This is the driven length of a three-piece aileron on a right wing. Stations run outward along the span from its inner end; other sizes are from the hinge line.

- Length 300 mm, between ends that are square to the span. The hinge line runs 40.5 mm forward from the inner end to the outer, 7.7° off the span. The trailing edge lies 64 mm behind the hinge line at the inner end and 55 mm at the outer.
- The wing's rear wall is 8.8 mm ahead at the inner end and 7.7 mm at the outer. The surface turns ±20°.
- A 2 mm carbon rod on the hinge line is glued in. It turns in a fixed wing lug at 112 mm, 4 mm wide with a 3 mm eye radius. This lug also locates the aileron along the span.
- A 2 mm thick control horn at 125 mm is glued in from below, 4 to 16 mm behind the line. It brings up to 47 N.
- The inner neighbour has a 7 mm glue ring, 0.95 mm inside its surface; the outer one is an open shell.
- Volume: 40 a year.

A tapering hollow shell with local solid places suits sintered PA12, and it needs no tooling. The skin is 0.8 mm.

In section it has a round nose centred on the hinge line and two flat sides running to a 1.2 mm trailing edge. The nose radius falls from 8.1 to 7.0 mm, so the gap to the wing's wall stays at 0.7 mm through the whole swing.

A solid block surrounds the lug's notch, which is 4.8 mm wide. The 0.4 mm a side is small because this lug locates the aileron. The notch opens 2° beyond the 20° travel.

The horn's slot is 2.3 × 12.3 mm in its own block, so its 47 N enters nylon rather than thin skin. The rod's bore is 2.3 mm, for glue.

The inner end is open for the neighbour's ring. The outer end carries a 7 mm ring of its own and a 0.9 mm wall, with a hole to let powder out.

The part in build123d (millimetres):

```python
"""Right middle aileron.

It lies where it sits in the wing: x = 0 is the aircraft's centre plane, y runs aft from the wing's straight leading edge, z up.
The inner end is at x = -640 and the outer at x = -940; the hinge line runs from y = 282 to y = 242, about 5 above z = 0.
"""

import functools
from collections import namedtuple
from math import cos, pi, radians, sin, sqrt, tan
from build123d import *

SKIN = 0.8  # wing, tail and boom skins
RIB = 0.9
BOND = 0.15  # glue line, a side
FAR = 2000  # beyond the aircraft
Foil = namedtuple("Foil", "thick camber lip hinge")  # shares of the chord
WING_FOIL = Foil(0.11, 0.03, 0.8, 0.815)  # flat-bottomed section
CREST = 0.4  # place of the greatest camber
EDGE = 1.2  # trailing edges
HALF_SPAN = 1250
KINK_X = 315  # the swept leading edge of the centre wing meets the straight one
ROOT_CHORD, TIP_CHORD = 400, 245
SWEEP = 12.8
PANEL_SEAMS = (335, 640, 940, 1226)  # each segment fits the printer
SPIGOT = 7
AILERON_END = 1172
AILERON_HINGES = (352, 545, 752, 958, 1152)
AILERON_HORN_X = 765
AILERON_RANGE = 20
END_GAP = 1.8
LUG, LUG_RADIUS = 4, 3  # a hinge lug's width and its eye
HINGE_ROD = 2
LUG_PLAY = (0.4, 1.6)  # a side: at the middle hinge, which locates the surface, and at the others, where the wing grows 0.9 more than the aileron in 30 K
Servo = namedtuple("Servo", "length thick pitch ear up down axis arm stall")
WING_SERVO = Servo(30, 10, 35, 2, 6, 25, 6.5, 16, 0.75)
ARM_THICK = 2
AILERON_ROD = 60
HORN_FOOT = (4, 16)  # behind the hinge line; it reaches up to that line
Linkage = namedtuple("Linkage", "servo rod horn neck seat way")  # neck: where the horn leaves the skin; seat: the cover's inner face under the hinge line
AILERON_LINK = Linkage(WING_SERVO, AILERON_ROD, 24, 15, -7.6, 1)


def slab(x=(-FAR, FAR), y=(-FAR, FAR), z=(-FAR, FAR)):
    (x0, x1), (y0, y1), (z0, z1) = sorted(x), sorted(y), sorted(z)
    return Solid.make_box(x1 - x0, y1 - y0, z1 - z0, Plane((x0, y0, z0)))


def rod(start, way, d, length):
    return Solid.make_cylinder(d / 2, length, Plane(start, z_dir=way))


def about(middle, size):
    return middle - size / 2, middle + size / 2


def spline(points):
    return Edge.make_spline([Vector(p) for p in points], parameters=list(range(len(points))))


def closed(curve, *corners):
    """A curve, shut by straight lines through the corners."""
    points = [curve @ 1, *map(Vector, corners), curve @ 0]
    return Wire([curve, *(Edge.make_line(a, b) for a, b in zip(points, points[1:]))])


def foil_heights(foil, chord, f):
    """Height of the camber line and half thickness at the share f of the chord (NACA four-digit)."""
    camber = foil.camber * (1 - ((f - CREST) / (CREST if f < CREST else 1 - CREST)) ** 2)
    half = 5 * foil.thick * (0.2969 * sqrt(f) - 0.126 * f - 0.3516 * f ** 2 + 0.2843 * f ** 3 - 0.1036 * f ** 4)
    return chord * camber, chord * half + f * EDGE / 2


def foil_points(foil, chord, inset=0.0, upto=1.0, swell=None):
    """(y, z) from the underside's end round the nose to the top's end. swell(f, top) moves a point forward and away from the camber line."""
    def point(t):
        f = upto * (1 - cos(pi * t / 2))
        camber, half = foil_heights(foil, chord, f)
        forward, up = swell(f, t > 0) if swell else (0, 0)
        return Vector(f * chord - forward, camber + (half + up) * (1 if t > 0 else -1))

    points = []
    for t in (k / 16 for k in range(-16, 17)):
        way = (point(t + 1e-4) - point(t - 1e-4)).normalized()
        depth = inset(abs(t)) if callable(inset) else inset
        points.append(point(t) + Vector(way.Y, -way.X) * depth)
    return [(p.X, p.Y) for p in points]


def leading_edge(x):
    return -max(KINK_X - x, 0) * tan(radians(SWEEP))


def wing_chord(x):
    return ROOT_CHORD - leading_edge(x) - max(x - KINK_X, 0) * (ROOT_CHORD - TIP_CHORD) / (HALF_SPAN - KINK_X)


def wing_section(x, inset=0.0, upto=1.0, swell=None):
    return closed(spline([(x, leading_edge(x) + y, z) for y, z in foil_points(WING_FOIL, wing_chord(x), inset, upto, swell)]))


def wing_loft(xs, inset=0.0, upto=1.0):
    return Solid.make_loft([wing_section(x, inset, upto) for x in xs], ruled=True)


Surface = namedtuple("Surface", "foil chord loft link span hinges horn_x swing")
AILERON = Surface(WING_FOIL, wing_chord, wing_loft, AILERON_LINK, (PANEL_SEAMS[0], AILERON_END), AILERON_HINGES, AILERON_HORN_X, AILERON_RANGE)


def hinge_point(s, x):
    return Vector(x, s.foil.hinge * s.chord(x), foil_heights(s.foil, s.chord(x), s.foil.hinge)[0])


def nose_radius(s, x):
    return foil_heights(s.foil, s.chord(x), s.foil.hinge)[1]


def hinge(s, x):
    """The place at x on the hinge line: x along the line, y aft, z up."""
    along = (hinge_point(s, s.span[1]) - hinge_point(s, s.span[0])).normalized()
    return Plane(hinge_point(s, x), along, Vector(0, 0, 1) - along * along.Z).location


def hinge_bore(s, d):
    return rod(hinge_point(s, s.span[0] - 2), Plane(hinge(s, s.horn_x)).x_dir, d, pin_length(s) + 8)


def pin_length(s):
    """The rod is as long as the surface."""
    return round((hinge_point(s, s.span[1]) - hinge_point(s, s.span[0])).length - 2 * END_GAP)


def surface_loft(s, xs, inset=0.0):
    """A hinged surface: a round nose about the hinge line and two flat sides."""
    def section(x):
        centre, r = hinge_point(s, x), nose_radius(s, x)
        aft = Vector(x, s.chord(x), 0) - centre
        way = aft.normalized()
        up = Vector(0, -way.Z, way.Y)
        lean = (r - EDGE / 2) / aft.length
        r -= inset
        tail = centre + way * ((r - EDGE / 2) / lean)
        top, under = (centre + (way * lean + up * (side * sqrt(1 - lean ** 2))) * r for side in (1, -1))
        return closed(Edge.make_three_point_arc(top, centre - way * r, under), tail - up * (EDGE / 2), tail + up * (EDGE / 2))
    return Solid.make_loft([section(x) for x in xs], ruled=True)


def hinged_part(s, xs):
    first, last = xs[0] == s.span[0], xs[1] == s.span[1]
    start, end = xs[0] + END_GAP * first, xs[1] - END_GAP * last
    hinges = [x for x in s.hinges if start < x < end]
    blocks = [hinge(s, x) * slab(about(0, LUG + 2 * LUG_PLAY[1] + 2.2), (-50, LUG_RADIUS + 1.6)) for x in hinges]
    horn, (front, back) = hinge(s, s.horn_x), HORN_FOOT
    if start < s.horn_x < end:
        blocks.append(horn * slab(about(0, ARM_THICK + 3), (front - 1.5, back + 1.5)))
    room, turn = LUG_RADIUS + 0.5, radians(s.swing + 2)
    with BuildPart() as part:
        add(surface_loft(s, (start, end)))
        add(surface_loft(s, (start + RIB if first else start - 1, end - RIB), SKIN).cut(*blocks), mode=Mode.SUBTRACT)
        if not last:
            add(surface_loft(s, (end - RIB / 2, end + SPIGOT), SKIN + BOND) - surface_loft(s, (end - 1, end + SPIGOT + 1), 2 * SKIN + BOND))
        for x in hinges:  # notches in which the lugs swing
            with BuildSketch(Plane(hinge(s, x) * Plane.YZ.location)):
                Circle(room)
                upper = [(room * sin(turn), room * cos(turn)), (room * sin(turn) - 15 * cos(turn), room * cos(turn) + 15 * sin(turn))]
                Polygon(*upper, *[(y, -z) for y, z in upper[::-1]], align=None)
                if nose_radius(s, x) < room + 2 * SKIN:  # a slim nose would keep only feather edges
                    with Locations((1.2, 0)):
                        Rectangle(15, 30, align=(Align.MAX, Align.CENTER))
            extrude(amount=LUG / 2 + LUG_PLAY[x != s.hinges[len(s.hinges) // 2]], both=True, mode=Mode.SUBTRACT)
        add(hinge_bore(s, HINGE_ROD + 2 * BOND), mode=Mode.SUBTRACT)
        for x in (start, end):  # powder leaves here
            r, centre = nose_radius(s, x), hinge_point(s, x)
            add(hinge(s, x) * rod((-3, 1.1 * r, -1.1 * r * centre.Z / (s.chord(x) - centre.Y)), (1, 0, 0), max(0.9 * r, 4), 6), mode=Mode.SUBTRACT)
        if start < s.horn_x < end:
            add(horn * slab(about(0, ARM_THICK + 2 * BOND), (front - BOND, back + BOND), (-s.link.horn, 0)), mode=Mode.SUBTRACT)
    return part.part


@functools.cache
def make_left_middle_aileron():
    return hinged_part(AILERON, PANEL_SEAMS[1:3])


part = make_left_middle_aileron()

with BuildPart() as other:
    add(part)
    mirror(about=Plane.YZ, mode=Mode.REPLACE)

result = other.part
```
